Four equal links carry the camera platform of a pipe crawler, two on each side. Datum: the axis of the shaft that turns the link.

- Shaft end: square of 8 with 2 mm corners.
- Platform pivot 110 from the shaft, in a flanged bush 8 in diameter with a 4 mm long body.
- The front pair also takes a gas spring's pin, thread M3, 45 from the shaft on the line between the pivots.
- Swings from 16 to 76° above horizontal, and must stop solidly at both ends. A level aluminium ledge runs along the hull 8.5 below the shaft axis, directly under the link. Under the rear pair it ends 7 before the shaft axis, on the side to which the links lean, and falls away behind.
- Up to 4 N m on one link.
- Sewage, grit, and hands that use the lift as a handle.
- One shape for left, right, front and rear; 800 a year.

A flat part with an odd outline, in sewage, suits laser-cut stainless 304. The bush's body sets the thickness at 4 mm. Square, bush seat and M3 thread are then machined in one set-up, since the distance from square to bush decides whether the platform stays level.

The stops are part of the outline. Below the shaft, the foot has two flats, each 8.5 from the axis. After rounding, the toe's reaches from 8 to 17 along the ledge, and the heel's from 8 to 15.5. The toe lies flat on the ledge at 16°, the heel at 76°. The rear pair's heels hang past the ledge's end, so at 76° the two front heels stop the lift, and the platform holds the rear links. At 4 N m the heel pushes with 4,000 / 11.8 = 340 N, spread over 30 mm², 11 MPa on the aluminium.

The body tapers from 16 mm near the foot to 14 at the platform. Beside the square hole 4 N m gives about 18 MPa.

The link is the same from both faces, so it can be turned over for the other side. The rear pair simply leaves the M3 hole empty.

The part in FreeCAD (millimetres):

```python
"""Lift link. One link serves all four places; the front ones take a gas spring in the tapped hole. Its +y is its underside.
The toe lands flat on the ledge at the lowest lift, and the front links' heel at the highest."""

import math
import FreeCAD as App
import Part
from FreeCAD import Vector

WHEEL_D = 90
AXLE_Z = WHEEL_D / 2
CASE_H = 45
LINK_L, LINK_T, LINK_FOOT_R, LINK_TOP_R = 110, 4, 8, 7
STOP_PAD, HEEL_T, TOE_END, HEEL_END = (8, 18), 6, 26, 6  # toe and heel of a link
LIFT_LOW, LIFT_HIGH = 16, 76
SHAFT_Z = 76
SHAFT_SQUARE = 8
SQUARE_R = 2
PIN_BUSH_D = 8
STRUT_ARM = 45
SIDES = (-1, 1)


def polar(r, degrees):
    return Vector(r * math.cos(math.radians(degrees)), r * math.sin(math.radians(degrees)), 0)


def fillet_polyline(points, radius):
    """Edges of an open polyline with its inner corners rounded."""
    edges = []
    start = points[0]
    for before, corner, after in zip(points, points[1:], points[2:]):
        a = (before - corner).normalize()
        b = (after - corner).normalize()
        half = a.getAngle(b) / 2
        inward = (a + b).normalize()
        reach = radius / math.tan(half)
        arc_start, arc_end = corner + a * reach, corner + b * reach
        arc_mid = corner + inward * (radius / math.sin(half) - radius)
        edges.append(Part.LineSegment(start, arc_start).toShape())
        edges.append(Part.Arc(arc_start, arc_mid, arc_end).toShape())
        start = arc_end
    edges.append(Part.LineSegment(start, points[-1]).toShape())
    return edges


drop = SHAFT_Z - AXLE_Z - CASE_H / 2
toe, heel = ([polar(drop, 90 + angle) + polar(way * along, angle) for along in STOP_PAD] for angle, way in ((LIFT_LOW, 1), (LIFT_HIGH, -1)))
top = [Vector(LINK_L, s * LINK_TOP_R, 0) for s in SIDES]
foot = [Vector(TOE_END, LINK_FOOT_R, 0), *toe[::-1], polar(drop, 90 + (LIFT_LOW + LIFT_HIGH) / 2), *heel, heel[1] - polar(HEEL_T, 90 + LIFT_HIGH), Vector(HEEL_END, -LINK_FOOT_R, 0)]

outline = fillet_polyline([top[1], *foot, top[0]], 2.5)
outline.append(Part.Arc(top[0], Vector(LINK_L + LINK_TOP_R, 0, 0), top[1]).toShape())
link = Part.Face(Part.Wire(outline)).extrude(Vector(0, 0, LINK_T))
link.translate(Vector(0, 0, -LINK_T / 2))

square = Part.makeBox(SHAFT_SQUARE, SHAFT_SQUARE, 2 * LINK_T, Vector(-SHAFT_SQUARE / 2, -SHAFT_SQUARE / 2, -LINK_T))
square = square.makeFillet(SQUARE_R, [e for e in square.Edges if abs(e.CenterOfMass.z) < 1e-6])
link = link.cut(square)

for x, d in ((LINK_L, PIN_BUSH_D), (STRUT_ARM, 3)):
    link = link.cut(Part.makeCylinder(d / 2, 2 * LINK_T, Vector(x, 0, -LINK_T)))

result = link
Part.show(result)
```
